The foot of a lamp's swinging leg leans on the back of a monitor and needs a soft face.

- The foot is a rounded edge of 10 mm radius, about 37 mm wide, with its side edges rounded by 2 mm. Its upper face runs back and up at 35°, its underside is nearly level.
- With the leg plumb, call the foremost point of the rounding 0°. The monitor touches between 30° above it (thin casing) and 49° above it (thick casing). The upper face begins at 55°.
- The force is only about 0.7 to 1 N.
- The monitor's back may be curved to 1800 mm radius.
- The foot also brushes the casing while the lamp is being hooked on.
- No marks, no tackiness, no peeling. One per lamp, 60,000 a year.

A moulded boot would need a tool; a flat strip bent round the foot does not. I take silicone sheet 2 mm thick with an adhesive back, and die-cut it as a plain rectangle.

The strip is drawn 36 mm wide, and that is too wide: between its rounded side edges the foot is straight for only 37 − 2 × 2 = 33 mm. The strip would hang 1.5 mm over the rounding on each side, with nothing to stick to, and could start to peel there. It must be cut 32 mm wide. Over that width an 1800 mm curve departs from flat by 16² / 3600 = 0.07 mm, far less than the sheet's thickness.

On the thickest casing the contact is only 6° from the end of the rounding, little more than a millimetre. The strip therefore runs on 5 mm up the sloping face, so that the monitor never meets its edge. From there it wraps 135° round the foot, past the tip almost to the flat underside, and covers what may brush the casing. The sheet keeps its length at mid-thickness, 11 mm from the rounding's axis, so the flat rectangle is cut 11 × 2.356 + 5 = 30.9 mm long.

CAD program (FreeCAD, mm):

```python
"""Leg pad. Cut flat from adhesive-backed sheet and stuck round the toe, whose axis is x, from its top to its underside"""

import FreeCAD as App
import Part
from FreeCAD import Vector

PAD_W = 36  # too wide for the foot: must become 32
TOE_R = 10
INSTEP = 35
LEG_PAD_T, LEG_PAD_WRAP, LEG_PAD_TAIL = 2, 135, 5

section = Part.makePlane(PAD_W, LEG_PAD_T, Vector(-PAD_W / 2, -TOE_R - LEG_PAD_T, 0))
wrap = section.revolve(Vector(0, 0, 0), Vector(1, 0, 0), LEG_PAD_WRAP)
tail = section.extrude(Vector(0, 0, LEG_PAD_TAIL))

pad = wrap.fuse(tail).removeSplitter()
pad = pad.rotated(Vector(0, 0, 0), Vector(1, 0, 0), INSTEP - 90)

result = pad
Part.show(result)
```
